Two lamp wires, each 1.1 mm thick, run down the back of a globe's metal arm and need covering. Radii are from the globe's centre, and angles are degrees south in the arm's plane. Depths are behind its mid-plane.

- The arm spans radii 113 to 124 mm, and its back is at depth 3 mm. The groove is centred on radius 116 mm, 2.6 mm wide, with its floor at depth 1.4 mm.
- The path starts at a 10 mm round boss on the axis, from 109 mm outward, with an open slot 6.3 mm wide.
- It ends in the stand's conical neck, whose upright centre line is 23.5 degrees from the axis. The neck's foot is 141.5 mm below the centre. The neck tapers from 23 mm across at the foot to 20.5 mm at its top, 20 mm up. A flat bevel thins its back, in a plane that runs from depth 12.8 mm at the foot to 2.85 mm at the top. A pocket, about 16 mm wide, lies 7.5 to 17 mm above the foot.
- Holes for 2.2 x 6.5 mm tapping screws: radius 120 mm at 84.5 degrees, and radius 119 mm at 64.5 degrees.
- A tug on the wires must not reach the lamp.
- 50,000 a year.

The cover has to follow a round boss, a flat arc and a conical neck in one sweep. An ABS moulding takes that shape at no extra cost per piece, and it can be coloured to suit the stand.

It is 2.5 mm thick over the arc. Its edges stay 0.7 mm inside those of the arm, so a small mismatch doesn't show as an overhang. Over the boss it is a hood 9 mm wide, which closes the 6.3 mm slot. Over the neck it widens to 18 mm and starts 6 mm above the foot, so it laps the pocket on both sides and below. On these curved parts it has 0.1 mm of clearance, so that it seats on the flat.

Between the two screws, a rib of 2 x 8 mm reaches 0.7 mm into the groove. That leaves 0.9 mm for wires of 1.1 mm, a squeeze of 0.2 mm that holds them against a tug. The screws pass through 2.5 mm holes.

The part in FreeCAD (millimetres):

```python
"""Wire cover. Screwed over the key slot, the wire groove and the neck's pocket. Its rib clamps the wires"""

from math import cos, radians, sin, sqrt, tan

import FreeCAD as App
import Part
from FreeCAD import Vector

tilt = 23.5
centre_z = 200
arc_in, arc_out = 113, 124
arc_t = 6
seat_draft = 0.6
boss_d = 10
south_boss_z = -109
neck_d = 23
neck_top_d = 20.5
neck_h = 20
bevel_foot, bevel_top = 12.8, 2.85  # half the neck's thickness, between the planes of its bevels
groove_r = 116
groove_w = 2.6
groove_floor = 1.4
wire_d = 1.1
cover_t, cover_inset, hood_w, lid_w, lid_z = 2.5, 0.7, 9, 18, 6  # the wire cover
cover_screws, grip_angle, grip_l = ((120, -84.5), (119, -64.5)), -77, 8  # its screws by radius and latitude, and its rib
key_gap = 0.3
small_clear_d = 2.5
base_top = 58.5
NECK = App.Placement(Vector(0, 0, 0), App.Rotation(Vector(0, 1, 0), -tilt)) * App.Placement(
    Vector(0, 0, base_top - centre_z), App.Rotation()
)  # the neck's foot, seen from the meridian


def polar(r, angle):
    return Vector(r * cos(radians(angle)), 0, r * sin(radians(angle)))


def height(r, x):
    """The height of a sphere of radius r, at x from its axis."""
    return sqrt(r * r - x * x)


def slope(length, angle=1):
    return length * tan(radians(angle))


def neck_body():
    """A cone with two bevels that thin it down to the arc, and draft on its foot."""
    rise = slope(bevel_foot, seat_draft)
    profile = [(-bevel_foot, rise), (0, 0), (bevel_foot, rise), (bevel_top, neck_h), (-bevel_top, neck_h)]
    points = [Vector(-neck_d, y, z) for y, z in profile]
    bevels = Part.Face(Part.makePolygon(points + points[:1])).extrude(Vector(2 * neck_d, 0, 0))
    return Part.makeCone(neck_d / 2, neck_top_d / 2, neck_h).common(bevels)


def arc_back(flat, curved):
    """The back of the meridian, raised by so much on the flat of the arc, and on the lower boss and the neck."""
    size, thickness = 3 * arc_out, arc_t + 2 * flat
    arc = Part.makeBox(size, thickness, size, Vector(-size / 2, -thickness / 2, -size / 2))
    lower_boss = Part.makeCylinder(boss_d / 2 + curved, size, Vector(0, 0, -size / 2))
    body = neck_body()
    body.Placement = NECK * App.Placement(Vector(0, curved, 0), App.Rotation())
    return arc.fuse(lower_boss).fuse(body)


def neck_point(x, z):
    """A point of the neck's middle plane, in a sketch on the arc's plane."""
    return NECK.multVec(Vector(x, 0, z))


inner, outer, drop = arc_in + cover_inset, arc_out - cover_inset, centre_z - base_top
hood, lid, top = hood_w / 2, lid_w / 2, south_boss_z - key_gap

neck = [neck_point(x, z) for x, z in
        ((lid, drop - height(inner, lid)), (lid, lid_z), (-lid, lid_z), (-lid, drop - height(outer, lid)))]
boss = [Vector(x, 0, z) for x, z in
        ((-hood, -height(outer, hood)), (-hood, top), (hood, top), (hood, -height(inner, hood)))]
outline = Part.Wire([
    Part.LineSegment(neck[0], neck[1]).toShape(),
    Part.LineSegment(neck[1], neck[2]).toShape(),
    Part.LineSegment(neck[2], neck[3]).toShape(),
    Part.Arc(neck[3], polar(outer, grip_angle), boss[0]).toShape(),
    Part.LineSegment(boss[0], boss[1]).toShape(),
    Part.LineSegment(boss[1], boss[2]).toShape(),
    Part.LineSegment(boss[2], boss[3]).toShape(),
    Part.Arc(boss[3], polar(inner, grip_angle), neck[0]).toShape(),
])
cover = Part.Face(outline).extrude(Vector(0, neck_d, 0))
cover = cover.makeFillet(1.2, [edge for edge in cover.Edges if edge.BoundBox.YLength > neck_d / 2])
cover = cover.common(arc_back(cover_t, cover_t))

# Round the outer rim of the walls
walls = [face for face in cover.Faces if face.BoundBox.YMin < 1]
rim = [edge for face in walls for edge in face.Edges if edge.BoundBox.YMin > arc_t / 2]
cover = cover.makeFillet(0.5, rim)
cover = cover.cut(arc_back(0, 0.1))

rib_w, rib_h = groove_w - 0.6, arc_t / 2 - groove_floor - wire_d + 0.2
rib = Part.makeBox(rib_w, rib_h, grip_l, Vector(groove_r - rib_w / 2, arc_t / 2 - rib_h, -grip_l / 2))
rib = rib.makeFillet(0.5, [edge for edge in rib.Edges if abs(edge.tangentAt(edge.FirstParameter).y) > 0.99])
rib = rib.rotated(Vector(0, 0, 0), Vector(0, 1, 0), -grip_angle)

screws = [
    Part.makeCylinder(small_clear_d / 2, neck_d, polar(r, angle), Vector(0, 1, 0))
    for r, angle in cover_screws
]

result = cover.fuse(rib).cut(screws).removeSplitter()
Part.show(result)
```
